Holding a swivelling vise body down on its base, while leaving it free to turn through 160 degrees, is this part's job. Heights are from the bench: the base's hub runs from 10 to 15 mm with a 13.2 mm bore; the body's stub ends at 16 mm, with a 10.3 mm relief up to 18.3 mm and then an M10 thread that breaks into a sliding bar's guide at 34.4 mm. A sideways push on the jaws with the swivel lock slack pulls on it with about 340 N, it is fitted from below before the vise is mounted, nothing may touch the bench or the bar, and 20,000 are used a year.

A plain screw tightened on the hub would clamp the swivel. This one tightens on its own shoulder against the stub. The shoulder is 6.1 mm long, so the head stops at 9.9 mm and leaves 0.1 mm of play under the hub.

At 13 mm, the shoulder is wide enough to seat round the thread's relief and to run in the bore with 0.2 mm of play.

The M10 end is 17.5 mm long. It engages about 15 mm of thread and stops 0.9 mm short of the bar's guide.

The head is 20 mm across, to bear on the hub, and 5 mm thick, which keeps it 4.9 mm above the bench. A 2 mm driver slot is enough, as it is tightened only at assembly, with thread-locking compound so that swivelling can't undo it.

The 340 N load is small for an M10, so soft cold-heading steel C10C serves. It is headed, slotted, thread rolled and zinc plated.

CAD program (OpenSCAD, mm):

```openscad
// Pivot screw.

$fn = 96;

HEAD_EDGE = 2;
HUB_Z = 10;
M10 = 10;
M10_PITCH = 1.5;
PIVOT_L = 17.5;
PIVOT_THREAD_L = 16;
PIVOT_D = 13;
STUB_Z = 16;
PIVOT_LIFT = 0.1;  // end play under the pivot's head, which holds down the side away from the lock
PIVOT_HEAD_D = 20;
PIVOT_HEAD_H = 5;
DRIVER_SLOT_W = 2;
DRIVER_SLOT_DEPTH = 2.4;
SHOULDER_L = STUB_Z - HUB_Z + PIVOT_LIFT;

eps = 0.01;

// A shank along +z whose end carries a rolled thread; the rest stays at the pitch diameter.
// Its root reaches eps below z = 0.
module rolled_shank(d, pitch, length, thread) {
    plain = (d - 0.65 * pitch) / 2;
    translate([0, 0, -eps])
        cylinder(r = plain, h = length - thread + 2 * eps);
    translate([0, 0, length - thread])
        cylinder(d = d, h = thread);
}

// The head stands on z = 0, with its lower edge rounded.
module head() {
    r = PIVOT_HEAD_D / 2;
    rotate_extrude()
        hull() {
            square([r - HEAD_EDGE, PIVOT_HEAD_H]);
            translate([0, HEAD_EDGE])
                square([r, PIVOT_HEAD_H - HEAD_EDGE]);
            translate([r - HEAD_EDGE, HEAD_EDGE])
                circle(r = HEAD_EDGE);
        }
}

// tightens on its shoulder, at z = 0, and leaves the body free to turn
module screw() {
    translate([0, 0, -SHOULDER_L - PIVOT_HEAD_H])
        head();
    translate([0, 0, -SHOULDER_L - eps])
        cylinder(d = PIVOT_D, h = SHOULDER_L + eps);
    rolled_shank(M10, M10_PITCH, PIVOT_L, PIVOT_THREAD_L);
}

module driver_slot() {
    translate([-PIVOT_HEAD_D, -DRIVER_SLOT_W / 2, -SHOULDER_L - PIVOT_HEAD_H - eps])
        cube([2 * PIVOT_HEAD_D, DRIVER_SLOT_W, DRIVER_SLOT_DEPTH + eps]);
}

difference() {
    screw();
    driver_slot();
}
```
